The lower end of a coiled air hose rests on a thin round plate, which has to turn with the swivelling control head of a lifting aid. Design the hub that carries this plate on the head's 20 mm steel stem. The top of the 28 mm load shaft is the datum. The hub sits on it, and the 4 mm plate lies on the hub, with its upper face held by a shoulder of the stem at 20 mm. The plate has four 5.5 mm holes on a 56 mm circle. The hose weighs half a kilogram and pulls and twists lightly as the head moves. All of it hangs on the ropes, so needless mass is unwelcome.

Shaft and shoulder leave 20 mm, and the plate takes 4 of it, so the hub is 16 mm thick. A plain disc fills that space. With such light loads, aluminium does the work at a third of steel's weight, about 0.2 kg.

The 76 mm diameter gives the plate a broad seat and leaves 10 mm from the screw circle to the rim, enough for M5 nuts underneath. The four holes run straight through, so ordinary screws and nuts clamp the plate and no thread is cut in soft metal for them.

The bore is 20.1 mm, a loose fit that slips over the stem by hand; its 0.1 mm of play does no harm under a hose. One radial M6 set screw grips the stem and makes hub, plate and hose turn with the head; it lies wholly inside the rim, where it can't catch a sleeve. The piece is turned from bar, its edges chamfered by 0.8 mm.

The part in CadQuery (millimetres):

```python
"""Dish collar."""

import cadquery as cq

CLEAR = {4: 4.5, 5: 5.5, 6: 6.6, 8: 9, 10: 11, 12: 13, 16: 17.5}
STEM_D = 20
COLLAR_D = 76
COLLAR_T = 16
COLLAR_PCD = 56

collar = (
    cq.Workplane("XY")
    .circle(COLLAR_D / 2)
    .circle((STEM_D + 0.1) / 2)
    .extrude(COLLAR_T)
    .faces("|Z")
    .edges()
    .chamfer(0.8)
    .faces(">Z")
    .workplane()
    .polarArray(COLLAR_PCD / 2, 45, 360, 4)
    .hole(CLEAR[5])
)
cross_hole = (
    cq.Workplane("YZ", origin=(0, 0, COLLAR_T / 2))
    .circle(6 / 2)
    .extrude(COLLAR_D)
)

result = collar.cut(cross_hole)
```
